- Yearly need: 6,400,000, as 64 go into each insect killer.
- It is one bar of a guard that keeps fingers off a 2,000 V grid. Two such guards, front and rear, also close the underside between them, because the tray below can be taken out.
- Datum: y from the unit's mid-plane, z from the table.
- Uprights stand 10.6 apart, axes at y 40. Openings must stay under 10 mm.
- Cross wires on their inner side: at z 240, 152 and 65, and at y 2 along the bottom.
- Top: tucks up behind a housing edge at z 237. A ledge above, at z 245.2, must leave 2.5 mm of lift.
- Bottom: the tray reaches up to z 17.5; the grid's lowest wires are at z 79.5.
- Load: 20 N from a finger, anywhere. Treat the top end as free to turn.
- Dry room, wiped clean.

A single bent wire can close both the face and the underside. I use drawn steel wire with a yield of at least 355 MPa, bent once on a wire former, welded to its cross wires and then zinc plated.

The finger load sets the diameter. The longest span is 88 mm, between z 152 and 240. At 1.8 mm the wire's full bending strength is 355 × 1.8³/6 = 345 N mm, so with one end free it folds at 5.8 × 345/88, about 23 N, at the worst place. Wire of 1.6 mm would fold at about 16 N. The openings come out at 8.8 mm.

The vertical part ends at z 242, which leaves 3.2 mm to the ledge. The foot turns inward at z 40, well above the tray and below the grid, and stops 0.5 mm short of the mid-plane. Its tip alone would bend at 345/38, about 9 N, so the cross wire there must share the push.

CAD program (FreeCAD, mm):

```python
"""Guard upright. Its origin is where the axes of its two legs meet, at y 40 and z 40 in the unit; here y runs inward, toward the mid-plane."""

import math

import FreeCAD as App
import Part
from FreeCAD import Vector

WIRE = 1.8
GUARD_Y = 40
BEND_R = 3
LEG_Z = 40
OVERHANG = 2
TOE_GAP = 1
TOP_Z = 240

height = TOP_Z + OVERHANG - LEG_Z

top = Vector(0, 0, height)
bend_start = Vector(0, 0, BEND_R)
bend_mid = Vector(0, BEND_R * (1 - math.sqrt(0.5)), BEND_R * (1 - math.sqrt(0.5)))
bend_end = Vector(0, BEND_R, 0)
toe = Vector(0, GUARD_Y - TOE_GAP / 2, 0)

path = Part.Wire([
    Part.LineSegment(top, bend_start).toShape(),
    Part.Arc(bend_start, bend_mid, bend_end).toShape(),
    Part.LineSegment(bend_end, toe).toShape(),
])

profile = Part.Wire(Part.makeCircle(WIRE / 2, top, Vector(0, 0, -1)))
result = path.makePipeShell([profile], True, False)
Part.show(result)
```
